A servo motor's encoder sits in an open chamber at the back, and we need the lid. It must keep out dust and water jets (IP65), stand a knock, and come off for an encoder change.

Take the chamber's rim as zero and measure rearward. The chamber has a 79 mm bore, 6 mm deep, for a 76 x 1.5 mm O-ring. Its rim has four M3 threads on a 91 mm circle at 45°. The encoder is 36 mm across, on the axis, and its back stands 4.8 mm past the rim.

The motor's length limit leaves 38.5 mm behind the rim. At 45° a key passes along the motor to the mounting screws, so stay within 51 mm of the axis there. The lid carries no working load and sees up to 100 °C. Yearly need: 12,000.

A shallow lid with a precise sealing spigot is a natural die casting: A380, cast with draft, then turned on the joint's side only. The screw holes are drilled in a jig. The edge of the rim and its ears, 3 mm high as cast, tapers 1° toward the roof, which takes 0.05 mm off it at the top: a straight edge would have no draft and drag in the die.

The spigot is 5.5 mm long and runs in the 79 mm bore with 0.03 mm of play. Its groove leaves 1.2 mm for the 1.5 mm cord, a squeeze of 20 %. Sealing on the bore rather than the face means the squeeze does not depend on how hard the screws are tightened.

The lid is 11.5 mm high with a 2 mm roof, so its inside lies 9.5 mm past the rim and clears the encoder by 4.7 mm. Four ears, 3.5 mm thick with 3.4 mm holes, take the M3 screws. They reach 48.8 mm from the axis, inside the limit for the key. Between them the wall steps in to a plain round body.

The part in CadQuery (millimetres):

```python
"""Encoder cover."""

from math import asin, atan2, cos, degrees, hypot, radians, sin, tan
import cadquery as cq

STOCK, DRAFT, LEAD_IN = 0.5, 2, 0.5  # machining stock and draft of the castings, chamfer at fits
HOUSING_END = 174
SPIGOT_L = 5.5
SPIGOT_PLAY = 0.03
DRUM_L = 47.5
DRUM_R = 42
EAR_CIRCLE = 91
EAR_R = 3.3
EAR_BLEND = 1
MOUTH_D = 79
OVERALL_L = 233
COVER_STATION = HOUSING_END + DRUM_L
COVER_H = OVERALL_L - COVER_STATION
COVER_RIM_T, COVER_EAR_T, COVER_R, COVER_ROUND = 2.5, 3.5, 38.5, 1.5
COVER_WALL, COVER_BORE = 2, 73
COVER_GROOVE = (76.6, 1.8, 3.8)
CLEAR = {2.5: 2.9, 3: 3.4, 4: 4.5}


def polar(r, angle):
    return (r * cos(radians(angle)), r * sin(radians(angle)))


def lean(depth, angle=DRAFT):
    """How far a drafted wall moves over that depth."""
    return depth * tan(radians(angle))


EARS = [polar(EAR_CIRCLE / 2, 45 + 90 * k) for k in range(4)]


def turned(points):
    """A closed outline of (radius, z) points, revolved about z; a third number rounds that corner."""
    section = cq.Sketch().polygon([p[:2] for p in [*points, points[0]]])
    for r, z, radius in (p for p in points if len(p) > 2):
        section = section.reset().vertices(cq.selectors.NearestToPointSelector((r, z, 0))).fillet(radius)
    return cq.Workplane("XZ").placeSketch(section.reset()).revolve(360, (0, 0, 0), (0, 1, 0))


def spigot_profile(d, groove, way):
    """The turned outside of a spigot with its O-ring groove, from its tip to the joint at z = 0."""
    r, (floor, near, far) = (d - SPIGOT_PLAY) / 2, groove
    points = [(r - LEAD_IN, SPIGOT_L), (r, SPIGOT_L - LEAD_IN), (r, far), (floor / 2, far), (floor / 2, near), (r, near), (r, 0)]
    return [(x, way * z) for x, z in points]


def drum_outline(z, inset):
    """The rim's outline at height z: round, with an ear for each screw. "inset" is how far the lid's own draft has drawn the outline in."""
    r, ear_r = DRUM_R - inset, EAR_R - inset
    blend = degrees(asin((ear_r + EAR_BLEND) / (r + EAR_BLEND)))  # where the blend meets the round, from the ear's axis
    root_x, end_x = (r + EAR_BLEND) * cos(radians(blend)), EAR_CIRCLE / 2  # the ear's straight side
    root_r, root = hypot(root_x, ear_r), degrees(atan2(ear_r, root_x))
    end_r, end = hypot(end_x, ear_r), degrees(atan2(ear_r, end_x))

    outline = cq.Workplane("XY", origin=(0, 0, z)).moveTo(*polar(r, blend - 45))
    for angle in (45, 135, 225, 315):
        outline = (
            outline.threePointArc(polar(r, angle - 45), polar(r, angle - blend))
            .tangentArcPoint(polar(root_r, angle - root), relative=False)
            .lineTo(*polar(end_r, angle - end))
            .threePointArc(polar(end_x + ear_r, angle), polar(end_r, angle + end))
            .lineTo(*polar(root_r, angle + root))
            .tangentArcPoint(polar(r, angle + blend), relative=False)
        )
    return outline.close().val()


COVER_SPIGOT = spigot_profile(MOUTH_D, COVER_GROOVE, -1)
bore, roof = COVER_BORE / 2, COVER_H - COVER_WALL

# the edge has 1 degree of draft
rim = cq.Workplane(
    obj=cq.Solid.makeLoft(
        [drum_outline(0, lean(STOCK, 1)), drum_outline(COVER_RIM_T, lean(COVER_RIM_T + STOCK, 1))],
        True,
    )
)

ear_pad = cq.Solid.makeCone(EAR_R - 0.1, EAR_R - 0.2, COVER_EAR_T - COVER_RIM_T)
ear_pads = (
    cq.Workplane("XY", origin=(0, 0, COVER_RIM_T))
    .pushPoints(EARS)
    .eachpoint(lambda loc: ear_pad.moved(loc), useLocalCoordinates=True)
)

lid = turned([
    (0, -SPIGOT_L),
    *COVER_SPIGOT,
    (COVER_R + 1.5, 0),
    (COVER_R + 1.5, COVER_RIM_T),
    (COVER_R + lean(COVER_H - COVER_RIM_T), COVER_RIM_T, 0.6),
    (COVER_R, COVER_H, COVER_ROUND),
    (0, COVER_H),
])

cavity = turned([(0, -SPIGOT_L), (bore, -SPIGOT_L), (bore - lean(roof + SPIGOT_L, 2.5), roof, 1.5), (0, roof)])

screw_holes = cq.Workplane("XY").pushPoints(EARS).circle(CLEAR[3] / 2).extrude(COVER_EAR_T)

cover = rim.union(ear_pads).union(lid).cut(cavity).cut(screw_holes)

result = cover
```
